Takes the current from the plus pole of an AA cell to a soldered lead, in a toy's battery box. Datum: the cell's axis on the flat plastic seat; z toward the cell.
- Cell: its plus pip is about 5.1 mm across, and the cell may lie 0.7 mm off centre. It is pressed on with up to 4.9 N.
- Seat: from x -3 to 6, 9 mm wide. Two 1.5 mm pegs stand on it at (4.6, ±3.2); their finished heads are 2.6 mm across.
- Window through the plastic: x -5 to -3, 3.6 mm wide. The plastic is 2.6 mm thick there.
- Lead: 0.33 mm², soldered outside the box.
- Current: up to 3 A.
- Leaking cells and damp are possible.
- 100,000 a year.

The spring force comes from the cell's other end, so this contact can be a flat plate. It is stamped from 0.2 mm spring steel and nickel plated, against corrosion and for a clean touch.

The plate fills the 9 × 9 mm seat, and two 1.6 mm holes drop over the pegs. The peg heads reach to 4.3 mm from the cell's axis. A pip that lies 0.7 mm off centre reaches 3.25 mm, so it always lands on metal.

A 3 mm wide tag turns down through the window. It ends 5.5 mm behind the plate, which is 2.9 mm outside the plastic, with a 1.1 mm hole there to hook the lead for soldering. The bend's inner radius is 1.2 mm, six times the thickness, so that hard strip does not crack.

The part in CadQuery (millimetres):

```python
"""Plus contact."""

from math import cos, radians, sin
import cadquery as cq

CONTACT_T, CONTACT_BEND_R, PLATE_R = 0.2, 1.2, 0.9
CONTACT_PLATE = {"plus": (-3, 6, 9)}  # tail, root of the leaf, width
STAKE_AT = {"plus": (4.6, 3.2)}  # clear of a cell's pip, however the cell lies
STAKE_D = 1.5
TAG_L = {"plus": 5.6}
TAG_W = 3
TAG_HOLE = 1.1


def contact(kind):
    """A plate with two holes for its stakes; a solder tag turns down from its tail."""
    (tail, root, width), (stake_x, stake_y) = CONTACT_PLATE[kind], STAKE_AT[kind]
    shoulder = tail + 0.3
    plate = (
        cq.Workplane("XY", origin=(shoulder, 0, 0))
        .box(root - shoulder, width, CONTACT_T, centered=(False, True, False))
        .edges("|Z and >X").fillet(PLATE_R)
        .edges("|Z and <X").fillet(0.5)
        .union(tag(kind))
    )
    stakes = (
        cq.Workplane("XY")
        .pushPoints([(stake_x, stake_y), (stake_x, -stake_y)])
        .circle((STAKE_D + 0.1) / 2)
        .extrude(CONTACT_T)
    )
    tag_hole = (
        cq.Workplane("YZ", origin=(tail, 0, 0))
        .center(0, TAG_HOLE - TAG_L[kind])
        .circle(TAG_HOLE / 2)
        .extrude(-3)
    )
    return plate.cut(stakes).cut(tag_hole)


def tag(kind):
    """The solder tag with its bend and its rounded tip."""
    tail = CONTACT_PLATE[kind][0]
    inner, outer = CONTACT_BEND_R, CONTACT_BEND_R + CONTACT_T
    tip = CONTACT_T / 2 - TAG_L[kind]
    c, s = cos(radians(45)), sin(radians(45))
    return (
        cq.Workplane("XZ")
        .moveTo(tail + 0.3, 0)
        .lineTo(tail, 0)
        .threePointArc((tail - inner * c, inner * s - inner), (tail - inner, -inner))
        .lineTo(tail - inner, tip)
        .threePointArc((tail - inner - CONTACT_T / 2, tip - CONTACT_T / 2), (tail - outer, tip))
        .lineTo(tail - outer, -inner)
        .threePointArc((tail - outer * c, outer * s - inner), (tail, CONTACT_T))
        .lineTo(tail + 0.3, CONTACT_T)
        .close()
        .extrude(TAG_W / 2, both=True)
    )


result = contact("plus")
```
